Design the first stretch of an air bellows that bends a finger from above. It must bend down under pressure and straighten under suction.

Measure along the middle of the cloth from the first clip. Clips stand at 0, 22.6 and 45.2 mm. Each is 8 mm long, keeps 9 mm of cloth flat and grips a round neck of 13 mm, 13.5 mm above the middle of the cloth. An inlet cup, 11.8 mm wide and 6.7 mm deep, opens 5.75 mm behind the first clip. Inside the third clip the next stretch plugs in, with a spigot 11.6 mm across and 7 mm long that has a 0.5 mm flat underneath.

The first span rests on the hand, bent by 18 degrees. The second moves from 0 to 36. At -60 kPa it must still straighten with 0.114 N m. Proof is 120 kPa. The next finger is 23 mm away. 90,000 a year; there is no blow moulding.

Torque sets the diameter. Five ribs of 20 mm over 13 mm roots give about 192 mm2 of effective area, so suction makes 0.06 x 192 x 13.5 = 156 N mm. The wall takes about 40 of these to bend 18 degrees, and 0.116 N m remain. The ribs still clear the next finger.

Both spans are moulded with an 18 degree bend. That suits the resting one, and it is the middle of the moving one's range.

I mould it in soft TPU on a core, which fixes wall and socket. The core's crests measure 17.4 mm and the neck's bore 11.7, so the neck stretches by just under half as it is stripped. The wall is 0.65 mm at the roots, and roots and crests are blunt so that they don't crack.

One piece spans both groups, which saves a bonded joint. At the rear a spigot of 11.6 mm enters the cup, after 9 mm of plain neck for the first clip. The front socket has a flat that turns the next stretch the right way.

CAD program (CadQuery, mm):

```python
"""Root bellows."""

import math
import cadquery as cq

PITCH, SADDLE = 22.6, 9  # clip to clip along the cloth, and the part of it that a clip keeps flat
LIFT = 13.5  # bellows axis over the middle of the cloth: the lever of the air
RIBS, RIB_D, NECK_D = 5, 20, 13
ROOT_GROUPS = 2  # the first section runs from the inlet over the knuckle
CREST, SHOULDER, SHOULDER_D, ROOT_LAND = 0.5, 1.3, 19.1, 0.5  # crests and roots are blunt, so that they don't crack
FOLD_WALL, FOLD_D, FOLD_LAND, FOLD_TIP = 0.65, 17.4, 0.8, 0.3  # polyurethane of 80 A, which suction can straighten; a neck stretches by under a half as it is stripped off its core
REST_BEND = 18
SPIGOT_D, SPIGOT_IN, SOCKET_OUT, KEY_DEEP = 11.6, 3.4, 3.6, 0.5  # inside a clip a spigot is bonded 7 mm deep in a cored socket, with 0.1 of play and a flat that clocks it


def pos(x, y, z):
    return cq.Location((x, y, z))


def turn(axis, angle):
    return cq.Location((0, 0, 0), axis, angle)


FORWARD = turn((0, 1, 0), 90)  # lays z along x


def along(runs, s):
    """The frame at s along runs that start along x; straight on beyond both ends."""
    at = cq.Location()
    for length, bend in runs:
        step = max(min(s, length), 0)
        if bend:
            r = length / math.radians(bend)
            at = at * pos(0, 0, -r) * turn((0, 1, 0), bend * step / length) * pos(0, 0, r)
        else:
            at = at * pos(step, 0, 0)
        s -= step
    return at * pos(s, 0, 0)


def section_runs(before=0, after=0):
    return [(SADDLE / 2 + before, 0), (PITCH - SADDLE, REST_BEND), (SADDLE / 2 + after, 0)]


def bellows_middle(groups):
    """The origin of a section of so many rib groups, seen from its first clip."""
    return along(section_runs() * groups, groups * PITCH / 2)


def on_bellows(groups, s, step=0):
    """The frame on the bellows' axis over the place s of the cloth, a step further on."""
    return bellows_middle(groups).inverse * along(section_runs() * groups, s) * pos(step, 0, LIFT)


def bellows_skin(groups, neck=0, wall=0):
    """The outside of a section, or its air room; neck lengthens the inlet end through a clip. A row is (place along the cloth, step along the bellows, diameter)."""
    start, rib, spigot, socket = SADDLE / 2, (PITCH - SADDLE) / RIBS, SPIGOT_D - 2 * wall, NECK_D - 2 * wall
    if wall:
        nose, flank = [(0, spigot)], [(0, FOLD_LAND, socket), (rib / 2, -FOLD_TIP / 2, FOLD_D)]
    else:
        nose, flank = [(0, spigot - 0.3), (0.6, spigot)], [(0, ROOT_LAND / 2, socket), (rib / 2, -SHOULDER / 2, SHOULDER_D), (rib / 2, -CREST / 2, RIB_D)]
    fold = [*flank, *((rib - s, -step, d) for s, step, d in flank[::-1])]
    rows = [*((-SPIGOT_IN - neck, *row) for row in nose), (start - neck, wall - 0.8, spigot), *[(start - neck, wall, socket)] * bool(neck)]
    rows += [(n * PITCH + start + k * rib + s, step, d) for n in range(groups) for k in range(RIBS) for s, step, d in fold] + [(groups * PITCH + SOCKET_OUT, 0, socket)]
    rings = [
        cq.Wire.makeCircle(d / 2, cq.Vector(0, 0, 0), cq.Vector(0, 0, 1)).moved(on_bellows(groups, s, step) * FORWARD * turn((0, 0, 1), 90))
        for s, step, d in rows
    ]
    skin = cq.Workplane(obj=cq.Solid.makeLoft(rings, True))
    for end, d, length in ((wall - neck, spigot, PITCH), (groups * PITCH - 0.8 + wall, socket, SPIGOT_IN - 0.8 + 2 * wall)):  # the flats
        middle = on_bellows(groups, end) * pos(-length / 2, 0, -d / 2)
        skin = skin.cut(cq.Workplane(cq.Plane(middle)).box(length, d, 2 * KEY_DEEP))
    return skin


groups = ROOT_GROUPS
neck = SADDLE

result = bellows_skin(groups, neck).cut(bellows_skin(groups, neck, FOLD_WALL))
```
